A robot's cables run in a 34 mm sleeve inside its hollow lower arm. They enter and leave through two windows in the arm's outer face. Design the cover that shields the sleeve at these windows and holds it there.

Datum: the arm's outer face, at the middle between the windows. The windows are 54 mm wide and begin 125 mm to each side along the arm, reaching to about 260. M5 threads lie at ±109 mm along and ±42 across. Inside the arm the sleeve's centre runs 29 mm below the face. Beyond each window it bends outwards and moves with the joints, millions of times.

Two bought saddles grip the sleeve. Each hangs from one M5 screw, with the sleeve's centre 30 mm under the saddle's seat. The cables carry up to 200 V, and the arm is earthed. Weld spatter and dust are normal. We need 300 a year.

One strip of 2 mm mild steel does both jobs. It is cut by laser, flared at both ends and painted. The paint would keep the cover from its earth on the arm, so a toothed M5 contact washer, 1 mm thick, lies under the head of each of its four screws and bites through. The earth runs on through the screws, so they go in without threadlocker; at M5 × 12 they reach 9 mm into the arm.

The flat middle is 260 mm long and 100 wide. It reaches just past the start of each window and leaves 8 mm from the screw holes' centres to the edge. Beyond it, each end runs on for 75 mm, bent outwards by 13°, so the tips stand about 17 mm off the arm. A straight cover would press on the sleeve just where it has to swing out. On a bare laser-cut edge the moving sleeve could still chafe through to its power cables, so a self-gripping rubber edge protector for 2 mm sheet, 100 mm long, is pushed onto each tip after painting.

Each flare has a 5.5 mm hole, 25 mm from the bend, for a saddle on its underside. The sleeve's centre there lies about 24 mm below the arm's face, close to its 29 mm inside, so it leaves in a gentle line.

Both flares bend the same way and by the same angle, so the cover fits either way round.

The model, in OpenSCAD:

```openscad
// Cable cover.

$fn = 96;

SCREW_CLEAR = 5.5;  // M5, ISO 273 medium
COVER_SCREWS = [218, 84];  // spacing along x and y
SHEET_THICK = 2;
COVER_FLAT = 260;
COVER_WIDTH = 100;
COVER_FLARE = [75, 13];  // length, angle
SADDLE_OUT = 25;
BEND_STEPS = 8;
eps = 0.5;

function polar(radius, angle, about = [0, 0]) =
    about + radius * [cos(angle), sin(angle)];

function arc(radius, start, end, about) =
    [for (i = [0 : BEND_STEPS]) polar(radius, start + (end - start) * i / BEND_STEPS, about)];

// The section of the strip; both bends fold up, with an inside radius of one thickness.
module folded(flat, flare, thickness) {
    angle = flare[1];
    bend = [flat / 2 - 2 * thickness * tan(angle / 2), 2 * thickness];
    tip = polar(flare[0], angle, [flat / 2, 0]);  // each tip takes a rubber edge protector
    half = concat(
        arc(2 * thickness, -90, angle - 90, bend),
        [tip, polar(thickness, angle + 90, tip)],
        arc(thickness, angle - 90, -90, bend)
    );
    polygon(concat(half, [for (i = [len(half) - 1 : -1 : 0]) [-half[i][0], half[i][1]]]));
}

// toothed washers under the screws' heads bite through the paint, and earth the cover on the arm
module cover_holes() {
    for (x = [-1, 1], y = [-1, 1])
        translate([x * COVER_SCREWS[0] / 2, y * COVER_SCREWS[1] / 2, -eps])
            cylinder(d = SCREW_CLEAR, h = SHEET_THICK + 2 * eps);
}

// seats of the harness saddles
module saddle_holes() {
    for (turn = [180, 0])
        rotate([0, 0, turn])
            translate([COVER_FLAT / 2, 0, 0])
                rotate([0, -COVER_FLARE[1], 0])
                    translate([SADDLE_OUT, 0, 0])
                        cylinder(d = SCREW_CLEAR, h = 3 * SHEET_THICK, center = true);
}

difference() {
    rotate([90, 0, 0])
        linear_extrude(height = COVER_WIDTH, center = true)
            folded(COVER_FLAT, COVER_FLARE, SHEET_THICK);
    cover_holes();
    saddle_holes();
}
```
